- Pulls up under a lathe bed to hold a steady rest down.
- Bed: two inner flanges, 10 thick, with a 50 gap centred on the bolt. The clamp must go down through this gap from above, then bear under both flanges.
- M10 × 60 hexagon bolt, head down: 16 across flats, 6.4 high. The spanner is on the nut above, so the clamp must stop the head turning.
- Above the flanges the bolt passes 19 of foot, a 2.5 washer and an 8.4 nut.
- Pull: 7.5 kN normal, 17 kN when abused.
- Coolant, oil and chips.
- 1,000 a year.

The clamp is longer than the gap one way and narrower the other. At 68.4 × 41.4 mm across its machined top it drops through lengthwise, then turns and reaches 9.2 mm under each flange.

The head sits in a pocket 16.4 mm wide, 0.4 mm over its flats, so it can't turn. The pocket's floor is 14.5 mm below the top face, which leaves 5.6 mm of bolt above the nut.

Bending is worst at the bolt, so the underside bellies to about 20 mm there and thins to 4.5 mm at the lips. The two walls beside the pocket give about 1,450 mm³: 3,750 N × 30 mm makes 78 MPa, and 176 MPa at 17 kN. It is ductile iron, which bends before it breaks.

Sand casting gives the belly at no extra cost. The sides draft 8 degrees from the top face, which is the only large face that needs machining.

The part in FreeCAD (millimetres):

```python
"""Bed clamp."""

import math

import FreeCAD as App
import Part
from FreeCAD import Vector

STOCK = 2
BOLT_HOLE_D = 11
CLAMP_L, CLAMP_LIP, CLAMP_STEP, CLAMP_BODY_H = 69, 4.5, (30, 26), 12
BELLY_L, BELLY_H, BELLY_R, CLAMP_EDGE = 38, 22, 16, 1.5
LEDGE_R, LEDGE_ANGLE = 19.5, -70  # from the bolt to the two flanks that are set back under the lip
CLAMP_W, CLAMP_END_W, CLAMP_DRAFT = 42, 22, 8  # turned lengthwise, it lifts out between the ways
POCKET_L, POCKET_W, POCKET_R, POCKET_FLOOR = 21, 16.4, 4.5, 14.5  # keeps the bolt's head from turning

Z_AXIS = Vector(0, 0, 1)


def clamp_outline(z):
    """Plan of the drafted casting at height z."""
    inset = (STOCK - z) * math.tan(math.radians(CLAMP_DRAFT))
    bulge = (CLAMP_W - CLAMP_END_W) / 2
    side_r = ((CLAMP_L / 2) ** 2 + bulge ** 2) / (2 * bulge)
    side_y = CLAMP_W / 2 - side_r

    # the corner arcs keep their centres at every height
    corner_r = 3 * CLAMP_EDGE
    x = CLAMP_L / 2 - corner_r
    rise = math.sqrt((side_r - corner_r) ** 2 - x ** 2)
    y = side_y + rise
    angle = math.atan2(rise, x)
    r = corner_r - inset
    p1, p2, p3 = [Vector(x + r * math.cos(a), y + r * math.sin(a), z) for a in (0, angle / 2, angle)]
    q1, q2, q3 = [Vector(-p.x, p.y, z) for p in (p1, p2, p3)]

    half = [
        Part.LineSegment(Vector(p1.x, -p1.y, z), p1).toShape(),
        Part.Arc(p1, p2, p3).toShape(),
        Part.Arc(p3, Vector(0, CLAMP_W / 2 - inset, z), q3).toShape(),
        Part.Arc(q3, q2, q1).toShape(),
    ]
    return Part.Wire(half + [e.rotated(Vector(), Z_AXIS, 180) for e in half])


def clamp_casting():
    half = [(CLAMP_L, STOCK), (CLAMP_L, -CLAMP_LIP), (CLAMP_STEP[0], -CLAMP_LIP),
            (CLAMP_STEP[1], -CLAMP_BODY_H), (BELLY_L / 2, -CLAMP_BODY_H), (0, -BELLY_H)]
    points = half + [(-x, z) for x, z in half[-2::-1]]
    side = Part.Face(Part.makePolygon([Vector(x, -CLAMP_W, z) for x, z in points + points[:1]]))
    clamp = side.extrude(Vector(0, 2 * CLAMP_W, 0))
    clamp = clamp.makeFillet(BELLY_R, [e for e in clamp.Edges
                                       if (e.CenterOfMass - Vector(0, 0, -BELLY_H)).Length < 0.01])
    clamp = clamp.makeFillet(2 * CLAMP_EDGE, [e for e in clamp.Edges
                                              if abs(e.CenterOfMass.y) < 0.01
                                              and BELLY_L / 3 < abs(e.CenterOfMass.x) < CLAMP_L / 2])

    plan = Part.makeLoft([clamp_outline(STOCK), clamp_outline(-BELLY_H)], True, True)
    clamp = clamp.common(plan)

    # the rim of the underside, without the edges that run across it
    rim = [e for e in clamp.Edges if e.BoundBox.ZMax < 0
           and (abs(e.CenterOfMass.y) > 1 or abs(e.CenterOfMass.x) > CLAMP_L / 2 - 1)]
    clamp = clamp.makeFillet(CLAMP_EDGE, rim)

    bottom = -CLAMP_LIP - BELLY_H
    flare = BELLY_H * math.tan(math.radians(CLAMP_DRAFT))
    ledge = Part.Face(Part.makePolygon([
        Vector(LEDGE_R, -CLAMP_L, -CLAMP_LIP),
        Vector(LEDGE_R + CLAMP_W, -CLAMP_L, -CLAMP_LIP),
        Vector(LEDGE_R + CLAMP_W, -CLAMP_L, bottom),
        Vector(LEDGE_R - flare, -CLAMP_L, bottom),
        Vector(LEDGE_R, -CLAMP_L, -CLAMP_LIP),
    ])).extrude(Vector(0, 2 * CLAMP_L, 0))
    ledge = ledge.makeFillet(CLAMP_EDGE, [e for e in ledge.Edges
                                          if (e.CenterOfMass - Vector(LEDGE_R, 0, -CLAMP_LIP)).Length < 0.01])
    for angle in (LEDGE_ANGLE, LEDGE_ANGLE + 180):
        clamp = clamp.cut(ledge.rotated(Vector(), Z_AXIS, angle))
    return clamp


clamp = clamp_casting()
clamp = clamp.cut(Part.makeBox(2 * CLAMP_L, 2 * CLAMP_W, 2 * STOCK, Vector(-CLAMP_L, -CLAMP_W, 0)))

pocket = Part.makeBox(POCKET_L, POCKET_W, BELLY_H,
                      Vector(-POCKET_L / 2, -POCKET_W / 2, -POCKET_FLOOR - BELLY_H))
pocket = pocket.makeFillet(POCKET_R, [e for e in pocket.Edges if e.BoundBox.ZLength > 1])
clamp = clamp.cut(pocket)
clamp = clamp.cut(Part.makeCylinder(BOLT_HOLE_D / 2, BELLY_H + STOCK, Vector(0, 0, -BELLY_H)))

result = clamp
Part.show(result)
```
